This part covers one half of a test rover's front, left or right of a central upright that carries the cameras. Dimensions run outward from the rover's middle and upward from the frame's lower edge.

- The frame is 178 mm high and reaches 240 mm out. Its members, 20 mm wide, lie behind all four edges of the opening.
- The central upright reaches 20 mm out and must stay free. A foam-filled slit follows, and the next upright starts at 24 mm.
- M4 threads wait in the frame at 34 and 230 mm out, each at 42 and 168 mm up.
- A hand may push on it with 50 N, without leaving a dent.
- Abrasive dust; the colour should survive it and be seen across the hall.
- Ten a year, half of them for each side.

With a frame behind every edge, the cover can be a flat sheet without folds. I take 1 mm 5052, cut on the laser. The open field is about 176 x 138 mm. A hand's 50 N on a 40 mm patch gives roughly 3 x 50/(2π x 1²) x 2.6 = 62 MPa, well under the sheet's yield.

The plate is 218 x 178 mm and runs from 22 to 240 mm out. Its inner edge thus ends over the middle of the slit: the central upright stays free, and the next one is covered. Corners have a 1.5 mm radius.

Four 4.5 mm holes take the M4 screws, with a quarter of a millimetre of play all round for the frame's tolerance. The holes are symmetrical about an upright line 132 mm out, 1 mm off the sheet's own middle, but the sheet is flat and powder-coated on both faces, so one piece turned over fits the other side. Unturned it would find the threads there too, yet sit 2 mm too far out: the edge 12 mm from its holes belongs at the slit, the one at 10 mm outside.

The part in build123d (millimetres):

```python
"""Front plate."""

from build123d import *

CLEAR = {2.2: 2.5, 2.5: 2.8, 3: 3.4, 4: 4.5, 5: 5.5}  # clearance holes
PROFILE = 20
HALF = PROFILE / 2
FRAME_W = 480
FRAME_H = 178
FRAME_Z = 200
FRAME_TOP = FRAME_Z + FRAME_H
POST_Y = FRAME_W / 2 - HALF
HIGH_Z = FRAME_TOP - HALF
FRONT_POST_Y, FRONT_GAP = 34, 44
PANEL_T, PANEL_R = 1, 1.5
FRONT_HOLES = [(y, z) for y in (FRONT_POST_Y, POST_Y) for z in (242, HIGH_Z)]


def plate(length, width, thickness, radius, centre=(0, 0), holes=(), windows=()):
    """A flat piece. holes: (diameter, places); windows: (place, length, width, radius)."""
    with BuildPart() as part:
        with BuildSketch():
            with Locations(centre):
                RectangleRounded(length, width, radius)
            for diameter, places in holes:
                with Locations(*places):
                    Circle(diameter / 2, mode=Mode.SUBTRACT)
            for place, *size in windows:
                with Locations(place):
                    RectangleRounded(*size, mode=Mode.SUBTRACT)
        extrude(amount=thickness)
    return part.part


def on_panel(points):
    return [(a, z - FRAME_Z) for a, z in points]


width = (FRAME_W - FRONT_GAP) / 2

result = plate(width, FRAME_H, PANEL_T, PANEL_R, ((FRONT_GAP + width) / 2, FRAME_H / 2), [(CLEAR[4], on_panel(FRONT_HOLES))])
```
